Oil for a crusher's jaws enters through the top of its head and must reach a swivel deep inside. This part bridges the gap. Heights are from the sealing seat on the swivel.

- Below: a G 1/2 female port with 15 mm of thread. A sealing washer, 28.6 mm across and 2.5 mm thick, lies on the seat.
- On the way up: a steadying plate from 138 to 146 mm, with a 32.4 mm hole. The part goes in from above through it.
- Above: the housing's outer face is at 154 mm. The excavator's connector, with a G 1/2 male thread and a 27 mm hexagon, must screw in just outside it.
- A second one stands 48 mm away, centre to centre; a spanner must fit.
- 260 bar; 50 l/min in, and up to 73 l/min on return.
- Slurry and knocks outside.
- Yearly number: 300.

Everything has to pass a 32.4 mm hole, so I start from 32 mm bright C45 bar, which also fills the hole and keeps slurry out. The part is turned, drilled from both ends and threaded.

It stands 165 mm above the washer, so its end is 13.5 mm outside the housing. The last 12 mm is a 27 mm hexagon, 31.2 mm over its corners, which still passes the hole and takes the same spanner as the connector. It begins 1.5 mm outside the housing, and a 27 mm spanner is about 11 mm thick, so this part can be held while the connector is undone. At 157 mm only 5.5 mm of the hexagon would stand clear: with the connector in, nothing could hold this part, and undoing the connector might loosen it in the swivel.

The wall is most stressed where the upper thread lies inside the hexagon and leaves 3 mm. At 260 bar the hoop stress is 26 × 21 / 6 = 91 MPa, which C45 carries easily.

The 12 mm bore keeps the flow to 7.4 m/s in and 10.7 m/s on return. Below, a 15 mm stud has an 18 mm neck next to the shoulder, so that the thread runs out and the shoulder sits flat on the washer.

The model, in CadQuery:

```python
"""Port stem. Brings a port of the swivel up to the head's window; G 1/2 at both ends.

z = 0 is the shoulder, on top of the washer: 2.5 mm above the swivel's sealing seat.
"""

import math
import cadquery as cq

G12 = (20.955, 1.814)
OIL_D = 12
STEM_D = 32
STEM_AF = 27
STEM_HEX = 12
STEM_L = 165  # brings the whole hexagon outside the housing, for a spanner
STEM_STUD = 15
STEM_NECK = (18, 3)
STEM_PORT = [(G12[0], 15, G12[1]), (19, 20)]


def revolved(corners):
    """A solid of revolution about z, from corners (radius, z)."""
    return cq.Workplane("XZ").polyline(corners).close().revolve(360, (0, 0, 0), (0, 1, 0))


def drilled(steps, point=140):
    """What drills and taps take out below z = 0; the last step ends in the drill's point."""
    corners, top = [(0, 0)], 0
    for d, depth, *_ in steps:
        corners += [(d / 2, -top), (d / 2, -depth)]
        top = depth
    return revolved([*corners, (0, -top - steps[-1][0] / 2 * math.tan(math.radians(90 - point / 2)))])


r = G12[0] / 2
hexagon = (
    cq.Workplane("XY", origin=(0, 0, STEM_L - STEM_HEX))
    .polygon(6, STEM_AF / math.cos(math.radians(30)))
    .extrude(STEM_HEX)
)
stud = revolved([(0, -STEM_STUD), (r - 1.4, -STEM_STUD), (r, 1.4 - STEM_STUD), (r, -STEM_NECK[1]), (STEM_NECK[0] / 2, -STEM_NECK[1]), (STEM_NECK[0] / 2, 0), (0, 0)])
stem = (
    cq.Workplane("XY")
    .circle(STEM_D / 2)
    .extrude(STEM_L - STEM_HEX)
    .union(hexagon)
    .union(stud)
    .faces(">Z")
    .workplane()
    .hole(OIL_D)
    .cut(drilled(STEM_PORT).translate((0, 0, STEM_L)))
)

result = stem
```
